- The arm of a pneumatic swing clamp presses on the work through an M8 spindle, 65 mm from the rod's axis. Push back from the work: up to 1,340 N, upward.
- Rod, with heights from the arm's seat: a tang with two flats 12.5 mm apart up to 5.4 mm, a 12.45 mm shank up to 19 mm, and an M12 thread from 21.7 to 37.7 mm. The flats face along the arm.
- A lock nut, 19 mm across flats and 12 mm high, clamps it with 16.7 kN.
- Below: a hardened ring, 22 mm across, supports it.
- It swings 90° in a fraction of a second and stops hard, so every gram counts.
- Weld spatter and chips. Quantity 1,500 a year.

Low mass and a high clamped load point to 7075-T6. The side view holds nearly all the shape, so the arm is profiled on its side from flat bar, then notched, reamed and tapped.

At the rod it is 24 mm square. The hole and the notch leave 11.5 mm of width and 17.5 mm of height there, so the moment of 1,340 × 65 N mm gives about 148 MPa, well under the alloy's yield. Height is also set by the nut, which needs its thread.

The moment falls toward the spindle, so the top slopes from 24 mm to 12 mm at the nose. About 14 mm of M8 thread remains, and the swinging end gets lighter. The nose corners are cut off by 4 mm.

A notch 12.55 mm wide and 6.5 mm deep fits over the flats and takes the turning torque. The reamed 12.5 mm hole centres the arm. Only 11 mm stands behind the axis, just enough to cover the ring.

CAD program (FreeCAD, mm):

```python
"""Arm."""

import FreeCAD as App
import Part
from FreeCAD import Vector

M8 = 8
ARM_SQUARE, ARM_TIP_H = 24, 12
ARM_L, ARM_BACK, REACH = 88, 11, 65
ARM_NOSE = ARM_L - ARM_BACK
SLOPE_FROM, SLOPE_BLEND_R, NOSE_CHAMFER = 13, 30, 4
FLATS_AF, NOTCH_DEPTH = 12.5, 6.5
NOTCH_W = FLATS_AF + 0.05
ARM_HOLE_D = 12.5  # reamed

side = [(-ARM_NOSE, 0), (ARM_BACK, 0), (ARM_BACK, ARM_SQUARE), (-SLOPE_FROM, ARM_SQUARE),
        (-ARM_NOSE, ARM_TIP_H)]
points = [Vector(-ARM_SQUARE / 2, y, z) for y, z in side]
profile = Part.Face(Part.makePolygon(points + points[:1]))
arm = profile.extrude(Vector(ARM_SQUARE, 0, 0))

slope_start = Vector(0, -SLOPE_FROM, ARM_SQUARE)
arm = arm.makeFillet(SLOPE_BLEND_R, [e for e in arm.Edges
                                     if e.CenterOfMass.distanceToPoint(slope_start) < 0.01])
nose_corners = [e for e in arm.Edges
                if abs(e.CenterOfMass.y + ARM_NOSE) < 0.01
                and abs(abs(e.CenterOfMass.x) - ARM_SQUARE / 2) < 0.01]
arm = arm.makeChamfer(NOSE_CHAMFER, nose_corners)

# Notch over the rod's flats, hole for its shank, M8 thread for the spindle
notch = Part.makeBox(ARM_SQUARE, NOTCH_W, NOTCH_DEPTH, Vector(-ARM_SQUARE / 2, -NOTCH_W / 2, 0))
arm = arm.cut(notch)
arm = arm.cut(Part.makeCylinder(ARM_HOLE_D / 2, ARM_SQUARE))
arm = arm.cut(Part.makeCylinder(M8 / 2, ARM_SQUARE, Vector(0, -REACH, 0)))

result = arm
Part.show(result)
```
